- Closes one end of a rover's battery tub against stones and splashes, and lets cooling air through.
- Datum: upper face of the tub's floor, at the floor's end. x points out of the tub, z up.
- The tub is 3 mm aluminium sheet, 334 mm wide inside, with inside bends of 3 mm along the floor.
- The side walls end on a line through (x, z) = (0, 5), (90, 87), (90, 187) and (20, 255). The part closes the gap between them.
- The lid's underside is at z = 255 and ends at x = 20.
- Two foam filter pads, 96 x 72 x 8 mm, sit inside at z = 130, 116 mm either side of the middle. All air must pass them.
- Ash, rain and thrown stones; everything in the tub is sealed in its own case.
- Two a year.

The side walls already draw the shape, so one strip of sheet that follows their edge closes the end. I use 5052 in 3 mm: it bends and welds well, and it matches the tub's thickness at the weld. The strip is 334 mm wide, laser cut and folded three times, by 43°, 47° and 46°, with 3 mm inside radii.

Its lower flange, about 25 mm long, lies on the tub's floor and gives the weld a lap. The flange's corners are notched by 4 mm, because the tub's inside bends would otherwise hold it off the floor. The notches end 5 mm up the slope, just clear of those bends, and the weld closes the gap of at most 3.4 mm that is left at the floor's end. Notches 7 mm longer would each leave a hole of about 4 x 9 mm between the slope, the side wall and the floor's end, where air and ash get in past the foam.

Air enters through the upright face only. Each side has 14 hexagonal holes, 12 mm across flats, with about 5 mm of metal between neighbours in a row. They form a field that stays inside the outline of its filter pad, so no hole bypasses the foam. The laser cuts them with the blank.

The model, in CadQuery:

```python
"""Nose. The brief's datum lies at x = 540, z = 223 here; y = 0 is the tub's middle."""

import cadquery as cq

TUB_Y = 170
TUB_LOW = 220
TUB_TOP = 478
TUB_T = 3
TUB_FLOOR_X, NOSE_X, NOSE_LOW, NOSE_HIGH, LID_X = 540, 630, 310, 410, 560


def ribbon(path, thick):
    """Both sides of a strip that lies to the left of a path, as two lists of corners."""
    points = [cq.Vector(*p) for p in path]
    ways = [(b - a).normalized() for a, b in zip(points, points[1:])]
    left = []
    for p, a, b in zip(points, ways[:1] + ways, ways + ways[-1:]):
        q = p + cq.Vector(-a.y - b.y, a.x + b.x) * (thick / (1 + a.dot(b)))
        left.append((q.x, q.y))
    return path, left


NOSE_PATH = [(TUB_FLOOR_X - 28, TUB_LOW + TUB_T), (TUB_FLOOR_X - 3, TUB_LOW + TUB_T), (NOSE_X, NOSE_LOW), (NOSE_X, NOSE_HIGH), (LID_X, TUB_TOP)]
TUB_ROOM = TUB_Y - TUB_T

vents = [(NOSE_LOW + 20 + 15 * row, way * (150 - 17 * column - 8.5 * (row % 2))) for way in (-1, 1) for row in range(4) for column in range(5 - row)]

outside, inside = ribbon(NOSE_PATH, TUB_T)
nose = cq.Workplane("XZ").polyline(outside + inside[::-1]).close().extrude(TUB_ROOM, both=True)

# the bends, with an inside radius of TUB_T
for corners, radius in ((inside, TUB_T), (outside, 2 * TUB_T)):
    for x, z in corners[1:-1]:
        nose = nose.edges(cq.selectors.NearestToPointSelector((x, 0, z))).fillet(radius)

slope = cq.Vector(*NOSE_PATH[2]) - cq.Vector(*NOSE_PATH[1])
notch = [(0, TUB_LOW), (TUB_FLOOR_X + 6.5, TUB_LOW), (TUB_FLOOR_X + 6.5 - slope.y, TUB_LOW + slope.x)]
for way in (-1, 1):  # room for the tub's bends, short enough for the weld to close
    nose = nose.cut(cq.Workplane("XZ", origin=(0, way * TUB_ROOM, 0)).polyline(notch).close().extrude(4, both=True))

# local x points up, so that each vent has a corner on top
front = cq.Plane(origin=(NOSE_X, 0, 0), xDir=(0, 0, 1), normal=(1, 0, 0))
nose = nose.cut(cq.Workplane(front).pushPoints(vents).polygon(6, 14).extrude(-TUB_T))

result = nose
```
